- A slide's moving body is aluminium and runs on two rows of 2.5 mm steel balls. This part is the hard track on the body's side of one row.
- Datum: the straight line through the balls' centres.
- Seat in the body: an open channel 5.05 high, centred on that line, its floor 3.4 from it. The body's face beside the channel is 0.7 from the line.
- The body is 44 long. Plastic caps on both ends guide the balls in and out, so they enter and leave the track under way.
- Load: 462 N on the row, up or down, parallel to the channel's floor, shared by about 14 balls. Tipping adds 18.5 N on a ball at the row's end. The direction reverses.
- Greased, indoors, three million cycles.
- 8,000 a year, two in each slide.

Load comes from above and below, so one track must bear both ways. I use a gothic arch: two flanks of R1.3, 0.52 of the ball's diameter, touching at 45 degrees. Each ball then carries 462 / 14 / sin 45° = 47 N, and one at the row's end (33 + 18.5) / sin 45° = 73 N.

The bar is 100Cr6, 5 x 3 mm and 43.9 long, just short of the body. It is milled, hardened and finally ground, as rolling contact needs a hard, true flank.

The front edges have 0.9 mm bevels. The soft aluminium beside the channel can be rolled over them, which holds the bar without screws.

A slot 0.8 mm wide in the track's root stores grease. The balls touch 0.88 mm from the middle, well clear of it.

At each end the track opens by 0.3 mm round the ball and closes again over 3 mm, so that a ball takes up its load gradually and not at an edge.

The part in FreeCAD (millimetres):

```python
"""Slider race, along x about its middle. Its face lies on z = 0 with the track open toward +z; the balls' line, the brief's datum, is at y = 0, z = 0.4."""

import math
import FreeCAD as App
import Part
from FreeCAD import Vector

BALL_D = 2.5
RAIL_W, RAIL_T, RAIL_BEVEL, RAIL_R = 5, 3, 0.9, 0.3
RAIL_GAP = 0.4  # from a rail's face to the balls' middle
ARCH_R, CONTACT = 0.52 * BALL_D, 45  # gothic arch: radius of its flanks, and contact angle
RELIEF_W, RELIEF_DEPTH = 0.8, 1.6  # slot in the track's root, for grease
RUN_IN = [(0, 0.3), (1.2, 0.03), (3.6, -0.01)]  # from a track's end: distance, and room round the ball; a mouth wider than the 3 mm way of the balls in the caps, then a crown that meets the flanks 3 from the end
SLIDER_L = 44


def arch_centre(side):
    """(y, z) of the centre of the track's flank on that side; it lies beyond the ball's."""
    beyond, angle = ARCH_R - BALL_D / 2, math.radians(CONTACT)
    return -side * beyond * math.sin(angle), RAIL_GAP + beyond * math.cos(angle)


def half_outline(x, side):
    """Edges of the section on one side of the track, from the relief's root round to the bottom."""
    def at(y, z):
        return Vector(x, side * y, z)

    cy, cz = arch_centre(1)
    angle = math.radians(CONTACT)
    root = at(RELIEF_W / 2, -RELIEF_DEPTH)
    flank_low = at(RELIEF_W / 2, cz - math.sqrt(ARCH_R**2 - (RELIEF_W / 2 - cy) ** 2))
    flank_mid = at(cy + ARCH_R * math.sin(angle), cz - ARCH_R * math.cos(angle))
    flank_top = at(cy + math.sqrt(ARCH_R**2 - cz**2), 0)
    bevel_top = at(RAIL_W / 2 - RAIL_BEVEL, 0)
    bevel_low = at(RAIL_W / 2, -RAIL_BEVEL)
    round_top = at(RAIL_W / 2, -RAIL_T + RAIL_R)
    inset = RAIL_R * (1 - math.sqrt(0.5))
    round_mid = at(RAIL_W / 2 - inset, -RAIL_T + inset)
    round_low = at(RAIL_W / 2 - RAIL_R, -RAIL_T)
    return [
        Part.LineSegment(root, flank_low).toShape(),
        Part.Arc(flank_low, flank_mid, flank_top).toShape(),
        Part.LineSegment(flank_top, bevel_top).toShape(),
        Part.LineSegment(bevel_top, bevel_low).toShape(),
        Part.LineSegment(bevel_low, round_top).toShape(),
        Part.Arc(round_top, round_mid, round_low).toShape(),
    ]


def run_in(way):
    """The room at the track's end toward +x or -x, about the balls' line."""
    end = way * length / 2
    points = [Vector(end, 0, RAIL_GAP), Vector(end - way * RUN_IN[-1][0], 0, RAIL_GAP)]
    points += [Vector(end - way * depth, 0, RAIL_GAP + BALL_D / 2 + gap) for depth, gap in reversed(RUN_IN)]
    profile = Part.Face(Part.makePolygon(points + [points[0]]))
    return profile.revolve(Vector(0, 0, RAIL_GAP), Vector(1, 0, 0), 360)


length = SLIDER_L - 0.1

x0 = -length / 2
half_bottom = RAIL_W / 2 - RAIL_R
bottom = Part.LineSegment(Vector(x0, half_bottom, -RAIL_T), Vector(x0, -half_bottom, -RAIL_T)).toShape()
root = Part.LineSegment(Vector(x0, -RELIEF_W / 2, -RELIEF_DEPTH), Vector(x0, RELIEF_W / 2, -RELIEF_DEPTH)).toShape()
section = Part.Face(Part.Wire(half_outline(x0, 1) + [bottom] + half_outline(x0, -1)[::-1] + [root]))

bar = section.extrude(Vector(length, 0, 0))
for way in (1, -1):
    bar = bar.cut(run_in(way))

result = bar
Part.show(result)
```
